This piece closes the opening under the base of a ceiling-hung picker robot, and lets one cable out.

- Base: flat machined face 196 mm across, opening 140 mm, six M5 threads 10 mm deep on a 172 mm circle, the first at 30° from the x axis.
- Between base and cover: a flat rubber gasket that closes to 1.2 mm.
- In the centre: a cable gland with an M16 × 1.5 thread, 8 mm long, for a 6.5 mm cable that swings with the robot's wrist.

The robot is hosed down from below every shift, to IP67. Nothing may hang more than 10 mm under the base's face, apart from the gland and the screw heads. We build 300 a year.

A flat disc does the job, since the base already has a flat face. I cut it by laser from 6 mm aluminium 5052-H32, which resists wash water well, and paint it. There is no tooling to pay for.

The thickness comes from the gland: 6 mm gives its M16 × 1.5 thread four full turns, so no nut is needed inside. It also keeps the disc stiff over the 86 mm between neighbouring screws, so the gasket is pressed evenly. With the gasket at 1.2 mm, the cover reaches 7.2 mm below the base.

The disc is 196 mm across, flush with the base. Its six screw holes are 5.5 mm. The centre hole is drilled and tapped after cutting.

CAD program (FreeCAD, mm):

```python
"""Belly cover."""

import math
import FreeCAD as App
import Part
from FreeCAD import Vector

CLEAR = {3: 3.4, 4: 4.5, 5: 5.5, 6: 6.6, 8: 9, 10: 11, 16: 17.5}
BELLY_D = 196
BELLY_T = 6
BELLY_CIRCLE = 172


def sin(angle):
    return math.sin(math.radians(angle))


def cos(angle):
    return math.cos(math.radians(angle))


def polar(r, angle):
    return r * cos(angle), r * sin(angle)


def circle_of(count, diameter, start=0):
    return [polar(diameter / 2, start + k * 360 / count) for k in range(count)]


BELLY_SCREWS = circle_of(6, BELLY_CIRCLE, 30)

cover = Part.makeCylinder(BELLY_D / 2, BELLY_T)
cover = cover.cut(Part.makeCylinder(16 / 2, BELLY_T + 2, Vector(0, 0, -1)))  # M16 x 1.5 for the gland
for x, y in BELLY_SCREWS:
    cover = cover.cut(Part.makeCylinder(CLEAR[5] / 2, BELLY_T + 2, Vector(x, y, -1)))

result = cover
Part.show(result)
```
